Clippings leave our rotary mower through slots in the deck's rear wall. Stones could leave the same way, so a curtain must hang over the slots, give way to grass and fall back.

Measure from the line of four M6 screws that hold it, spaced 108 mm apart and centred on the wall. There are 13 upright slots, together 342 mm wide, which reach from 16 to 56 mm below that line. The wall is 378 mm wide and its lower edge is 66 mm below the line. A steel strip 25 mm high, centred on the screws, clamps the curtain from behind.

It flexes all day in wet grass, sun and dust, and gets hit by gravel. 400 a year.

The curtain has to bend all day and shrug off gravel, which suits natural rubber. Sun and ozone crack the plain sort where it bends, so it must be a black grade with antiozonant. Below the clamping strip 47 mm of it hang free. At 5 mm thick, this part springs back by its own stiffness; its weight does little, and would bend it only 1 mm if it were held level. With a modulus of 3 MPa, the clippings must push with about 19 N, spread over the slots' height, to bend its bottom edge out by 20 mm. Whether they do, or pack up behind it, has to be tried in wet grass; at 4 mm thick, half that push would do.

It is a flat piece, 370 × 72 mm, so it needs no mould: a steel-rule die cuts outline and holes from strip in one stroke, and such a die is cheap enough for 400 a year.

The width covers the slots with 14 mm to spare at each side and stays within the wall. The top edge is 12.5 mm above the screws, level with the clamping strip. The bottom edge hangs 59.5 mm below them, past the slots' ends but above the wall's edge, where it can't drag on the ground. The four holes are 6.6 mm. Corners are rounded to 5 mm so that no tear starts there.

CAD program (CadQuery, mm):

```python
"""Rear flap."""

import cadquery as cq

CLEAR = {3: 3.4, 5: 5.5, 6: 6.6, 8: 9, 10: 11, 12: 13.5, 16: 17}
REAR_FLAP = (370, 72)
REAR_FLAP_T = 5
REAR_FLAP_PITCH = 108
STRIP = (25, 3)
REAR_FLAP_YS = [(k - 1.5) * REAR_FLAP_PITCH for k in range(4)]

result = (
    cq.Workplane("XY")
    .center(0, STRIP[0] / 2 - REAR_FLAP[1] / 2)
    .rect(*REAR_FLAP)
    .extrude(REAR_FLAP_T)
    .edges("|Z")
    .fillet(5)
    .cut(
        cq.Workplane("XY")
        .pushPoints([(y, 0) for y in REAR_FLAP_YS])
        .circle(CLEAR[6] / 2)
        .extrude(REAR_FLAP_T)
    )
)
```
